Each valve on a pneumatic terminal sits on a flat rail face over five main ports and two pilot holes. One gasket must part all seven from each other and from outside.

- It lies in a milled groove, 1.5 mm wide and 1.2 mm deep. Take x from the valve's middle and y from the rail's front.
- The groove has long sides at x ±4.1 and cross runs at y 9.75, 17.95, 24.25, 28.75, 35.05 and 43.25.
- From the last cross run a tail goes from x 3.4 to the pilot hole at (3.4, 50.5), then to the one at (-0.8, 54). Both holes are 1.8 mm, in round pockets of 3.6 mm.
- The valve's flat underside closes the groove, pulled down by only two M2 screws, at y 2.6 and 50.5.
- Dry air, up to 8 bar in any port while its neighbour is vented; -5 to 50 °C.
- The gasket must stay in the rail while a valve is off, and mustn't go in the wrong way round.
- Quantity: 160,000 a year.

Two M2 screws have to close every seal line at once, so the lines must be narrow. I use a ladder of beads 1 mm wide and 1.5 mm high instead of a flat sheet. Its six rungs make five cells, one for each main port.

In the 1.2 mm groove the bead is squeezed by 0.3 mm, or 20%. It fills 1.0 x 1.5 / (1.5 x 1.2) = 83% of the groove's section, so the bead has room to spread and the valve can come down onto metal.

The tail ends in two eyes, 3.4 mm across with 1.8 mm holes to match the rail. As it leaves the ladder off-centre, the gasket fits the groove only one way.

Four round nubs on the long sides are 1.6 mm across. They grip the 1.5 mm groove and keep the gasket in place when the valve is lifted.

The material is NBR, pressed in a mould, because webs this narrow and tall would be too fine for a steel-rule die.

The part in OpenSCAD (millimetres):

```openscad
// Station gasket. A ladder round the five ports, which lies in grooves; its tail, with the two pilot eyes, lets it in one way only.

$fn = 96;
eps = 0.01;

PORT_14 = [54, 16];
PORT_84 = [50.5, 4.5];
CAP_L = 5.5;
BODY_L = 42;
MID = CAP_L + BODY_L / 2;
LANE_SUPPLY = -0.8;
LANE_84 = 3.4;
PILOT_IN = [LANE_SUPPLY, PORT_14[0]];
PILOT_OUT = [LANE_84, PORT_84[0]];
PILOT_EYES = [PILOT_IN, PILOT_OUT];
GASKET_X = 4.1;
GASKET_BARS = [for (y = [-16.75, -8.55, -2.25, 2.25, 8.55, 16.75]) MID + y];
GASKET_RUNS = [
    for (y = GASKET_BARS) [[-GASKET_X, y], [GASKET_X, y]],
    for (x = [-GASKET_X, GASKET_X]) [[x, GASKET_BARS[5]], [x, GASKET_BARS[0]]],
    [[LANE_84, GASKET_BARS[5]], PILOT_OUT],
    [PILOT_OUT, PILOT_IN]
];
GASKET_GROOVE = 1.5;
EYE_D = 3.6;
BEAD_W = 1;
BEAD_H = 1.5;
PILOT_RISER_D = 1.8;

// Round-ended strips in a sketch, each between two points.
module runs(ends, width) {
    for (run = ends)
        hull()
            for (p = run)
                translate(p) circle(d = width);
}

module gasket_outline(width, eye) {
    runs(GASKET_RUNS, width);
    for (p = PILOT_EYES)
        translate(p) circle(d = eye);
}

module gasket() {
    difference() {
        linear_extrude(BEAD_H) {
            gasket_outline(BEAD_W, EYE_D - 0.2);
            // nubs that grip the groove
            for (x = [-GASKET_X, GASKET_X], y = [-27 / 2, 27 / 2])
                translate([x, MID + y]) circle(GASKET_GROOVE / 2 + 0.05);
        }
        for (p = PILOT_EYES)
            translate([p[0], p[1], -eps])
                cylinder(d = PILOT_RISER_D, h = BEAD_H + 2 * eps);
    }
}

gasket();
```
